This is the throwaway reagent strip for one sample in a magnetic-bead extractor. It holds up to 7 ml of lysate and six liquids of 0.5 ml, and guides one elution tube.

Datum: the tube's axis, at the strip's top face. The tube's body is 10.8 mm, and its 13 mm collar rests at the datum height. Strips lie side by side at 15 mm pitch. The lysate is heated to 100 °C in a metal pocket centred 98.5 mm from the datum: 34.9 x 10.3 mm at its mouth, 21 mm down, narrowing 0.6° a side to a floor 37.3 mm down. The tube stands in a cup. Pocket and cup are sunk in metal bars, 40 and 16 mm wide and centred on them, whose tops lie 21 mm down; the other wells must clear these. Between pocket and tube, from 35 to 56 mm from the datum, a flat rest lies 38 mm down. A sleeve, 5.6 mm at its tip and 6.3 mm at the top face, dips 36 mm into every well.

A rack, its top 10 mm below the datum, must lift the strip out. Its openings will follow your wells. Supply 14,400 a year, one set with each new machine.

Polypropylene takes 100 °C, resists the reagents and moulds thin, so everything is one moulding with 0.8 mm walls. A 1 mm flange, 126.5 x 14 mm, leaves 1 mm to the next strip.

The lysis well is 35 x 10.6 mm at the top and 37.3 mm deep, about 10 ml. Its 0.6° draft matches the pocket, leaving 0.07 mm a side across the width, and its rounded floor edge leads it in.

Six round wells are 9.8 mm outside and 38 mm deep; two of them stand on the rest. With the sleeve dipped, only about 20 mm² remains around it, so 0.5 ml rises to about 25 mm and stays in.

The tube drops through an 11.3 mm hole. Two ribs under the flange end 0.2 mm above the rack: seated, the strip stands on its wells; lifted, it hangs on the ribs. The wells draw straight from the mould, which is gated at the flange's end.

The part in CadQuery (millimetres):

```python
"""Strip."""

import cadquery as cq

RACK_TOP = 136
LYSIS_X, LYSIS_L, LYSIS_W, LYSIS_DEEP, STRIP_DRAFT, RIB_GAP = -98.5, 35, 10.6, 37.3, 0.6, 0.2
WELL_X, WELL_D, WELL_DEEP, STRIP_WALL, STRIP_TOP = (-72, -61, -50, -39, -28, -14), 9.8, 38, 0.8, 146
TUBE_HOLE = 11.3


def trough(wall):
    outline = (
        cq.Sketch()
        .rect(LYSIS_L - 2 * wall, LYSIS_W - 2 * wall)
        .vertices()
        .fillet(3.6 - wall)
    )
    return (
        cq.Workplane("XY", origin=(LYSIS_X, 0, 0))
        .placeSketch(outline)
        .extrude(wall - LYSIS_DEEP, taper=STRIP_DRAFT)
        .faces("<Z")
        .edges()
        .fillet(1.8 - wall)  # leads into the bar's pocket
    )


def well(wall):
    radius, depth = WELL_D / 2 - wall, WELL_DEEP - wall
    cone = cq.Solid.makeCone(radius - 0.4, radius, depth, pnt=cq.Vector(0, 0, -depth))
    return cq.Workplane(obj=cone).faces("<Z").edges().fillet(3 - wall)


rib = RACK_TOP + RIB_GAP - STRIP_TOP
strip = (
    cq.Workplane("XY")
    .box(126.5, 14, 1, centered=False)
    .translate((-119.5, -7, -1))
    .edges("|Z and <X")
    .fillet(1.5)
    .edges("|Z and >X")
    .fillet(6.5)
)
# the elution tube passes through to stand in its cup
strip = strip.cut(cq.Workplane("XY").circle(TUBE_HOLE / 2).extrude(-1))

for x0, x1 in ((-119.2, -115.6), (WELL_X[-2] + 4.5, WELL_X[-1] - 4.5)):  # the rack lifts it by two ribs
    strip = strip.union(
        cq.Workplane("XY", origin=((x0 + x1) / 2, 0, -1))
        .rect(x1 - x0, 1.1)
        .extrude(rib + 1, taper=STRIP_DRAFT)
    )

strip = strip.union(trough(0))
for x in WELL_X:
    strip = strip.union(well(0).translate((x, 0, 0)))

strip = strip.cut(trough(STRIP_WALL))
for x in WELL_X:
    strip = strip.cut(well(STRIP_WALL).translate((x, 0, 0)))

result = strip
```
